Please draw the control spool for our pump regulator. It feeds 343 bar oil to the stroke servo or vents it.

Positions along its axis start at the regulator body's front face, inward positive, with the spool at rest. The sleeve has an 8 mm bore from -1.3 to 46 mm, with pairs of 3 mm cross holes at 5 (return), 15 (servo) and 38 mm (supply). At rest the servo is open to return by 0.2 mm. Inward movement closes that, and 0.05 mm later opens the supply.

A feedback lever takes hold at 64 mm, with a 5.5 mm slot and a 4 mm cross pin, and swings through about 25 degrees. A return spring, 11 mm outside and 9 mm inside, sits between the sleeve's front end and -18 mm and pushes the spool outward. The pocket in front is 13 mm wide and ends at -25 mm. Travel is 3.5 mm outward and 4.5 mm inward.

The spool goes in from the front, through the fitted sleeve. We build 2,400 regulators a year.

The neck does the switching. It runs from 6.3 to 36.25 mm, so it uncovers the return holes by 0.2 mm at rest. It is 29.95 mm long against 30.00 mm between the holes' edges, which gives the 0.05 mm dead band. Its two shoulders are equal, so pressure in the neck does not push the spool along.

At 5.5 mm diameter the neck leaves 26 mm² for oil, more than the 14 mm² of a pair of holes. The lands are 7.97 mm, 0.03 mm under the bore.

The rear end is a tongue 5.2 mm thick, loose in the lever's slot, with a 4.1 mm hole that lets the pin turn. No part of it is wider than the lands, so it passes through the sleeve. Its flats begin at 55 mm and stay clear of the sleeve even at full outward travel.

An 11.5 mm head holds the spring. It is 3 mm thick, which leaves 0.5 mm to the pocket's floor at full outward travel.

20MnCr5 is turned, case-hardened against wear at the edges, and ground.

CAD program (CadQuery, mm):

```python
"""Spool, at rest. Z runs inward along its axis; the regulator body's front face is at z = 88."""

import cadquery as cq

SPOOL_D = 8
SPOOL_PIN_Y = 152
SPOOL_HEAD_Y = 70
SLEEVE_PORT = 3
TANK_Y = 93
SUPPLY_Y = 126
SPOOL_LAP = 0.05
CLEVIS_W = 5.5


def groove(r, start, end):
    return cq.Workplane("XY", origin=(0, 0, start)).circle(r + 10).circle(r).extrude(end - start)


SPOOL_R = (SPOOL_D - 0.03) / 2
SPOOL = [(SPOOL_R - 0.5, SPOOL_PIN_Y + 5), (SPOOL_R, SPOOL_PIN_Y + 4.5), (SPOOL_R, SPOOL_HEAD_Y), (5.75, SPOOL_HEAD_Y), (5.75, SPOOL_HEAD_Y - 3)]
SPOOL_NECK = (2.75, TANK_Y + SLEEVE_PORT / 2 - 0.2, SUPPLY_Y - SLEEVE_PORT / 2 - 0.2 - SPOOL_LAP)  # at rest it vents the servo; 0.2 on, both ports are shut
TONGUE_T, TONGUE_Y = CLEVIS_W - 0.3, SPOOL_PIN_Y - 9

spool = (
    cq.Workplane("XZ")
    .polyline([(0, SPOOL[0][1]), *SPOOL, (0, SPOOL[-1][1])])
    .close()
    .revolve(360, (0, 0, 0), (0, 1, 0))
    .cut(groove(*SPOOL_NECK))
)

tongue_sides = (
    cq.Workplane("XY", origin=(0, 0, TONGUE_Y))
    .rarray(TONGUE_T + SPOOL_D, 1, 2, 1)
    .rect(SPOOL_D, SPOOL_D)
    .extrude(20)
)
pin_hole = cq.Workplane("YZ", origin=(0, 0, SPOOL_PIN_Y)).circle(4.1 / 2).extrude(SPOOL_D, both=True)

result = spool.cut(tongue_sides).cut(pin_hole)
```
